- Ties an air cylinder's rod and a position sensor's rod to the lever of a powered joint, so that both follow the same point.
- Datum: the outer face of the lever, an 8 mm aluminium plate threaded M8 right through. A washer, 16 mm across and 1.6 thick, lies on it.
- Cylinder's rod end: 8.02 mm bore, 12 mm wide, its inner ring 13 mm across, centred 12 mm out. It pushes 483 N, pulls 415 N and swings at every step.
- It is kept on by a clip 0.7 mm thick, for a 6 mm groove.
- Sensor's eye: 5.02 mm bore, 5 mm thick, centred 43 mm out; a few newtons.
- It must be tightened with an ordinary spanner. Indoors, wiped with disinfectant. Twelve a year.

The cylinder pushes on a cantilever: 483 N x 12 mm = 5.8 N m at the plate. The weakest section is the 6.2 mm relief behind the thread, where that gives about 250 MPa. That calls for alloy steel, so I use 42CrMo4, nickel-plated against disinfectant.

It is turned from 17 mm hexagon bar, so the spanner flats are there already. The hexagon presses on the washer, which keeps it from scoring the soft plate as it is tightened. At 16 mm across, the washer is smaller than the hexagon, so it doesn't spread the load. The relief lies inside the washer, so the thread can pull the hexagon right down.

Outside the hexagon a round face, 13 mm across, bears on the rod end's inner ring only. The journal is 7.97 mm. The clip groove starts 12.2 mm beyond that face, which leaves the rod end 0.2 mm of play. From there the pin steps down to 4.97 mm for the sensor and ends at 48 mm, past the outer side of its eye.

The model, in CadQuery:

```python
"""Sensor crank pin."""

import math
import cadquery as cq

PLATE = 8
LEAD_IN = 0.5
EYE_W = 12
PIN_D, PIN_PLAY, PIN_HEX, COLLAR = 8, 0.03, 17, 6
WASHER, THRUST = 1.6, 0.6          # a collar is a washer, a hexagon and a thrust face
CLIP_D, CLIP_T, END_PLAY = 6, 0.7, 0.2
SENSOR_OFF = 31
SENSOR_PIN = 5


def revolved(profile):
    return cq.Workplane("XZ").polyline(profile).close().revolve(360, (0, 0), (0, 1))


def post_profile(collar, sensor=False):
    """From the plate's face: an M8 stud, its relief inside the washer, a hexagon, the journal and its clip groove; a sensor's pin goes on from there."""
    corner, journal, groove = PIN_HEX / math.sqrt(3) + 0.1, (PIN_D - PIN_PLAY) / 2, collar + EYE_W + END_PLAY
    end, tip = groove + CLIP_T + 2, collar + EYE_W / 2 + SENSOR_OFF + 5
    thin = (SENSOR_PIN - PIN_PLAY) / 2
    rest = [(thin, end), (thin, tip - LEAD_IN), (thin - LEAD_IN, tip), (0, tip)] if sensor else [(0, end)]
    return [(0, -PLATE), (3.2, -PLATE), (4, 0.8 - PLATE), (4, 0), (3.1, 0), (3.1, WASHER), (corner, WASHER), (corner, collar - THRUST), (6.5, collar - THRUST), (6.5, collar),
            (journal, collar), (journal, groove), (CLIP_D / 2, groove), (CLIP_D / 2, groove + CLIP_T + 0.05), (journal, groove + CLIP_T + 0.05), (journal, end - LEAD_IN), (journal - LEAD_IN, end), *rest]


collar = COLLAR
sensor = True

result = (
    cq.Workplane("XY", origin=(0, 0, -PLATE))
    .polygon(6, 2 * PIN_HEX / math.sqrt(3))
    .extrude(100)
    .intersect(revolved(post_profile(collar, sensor)))
)
```
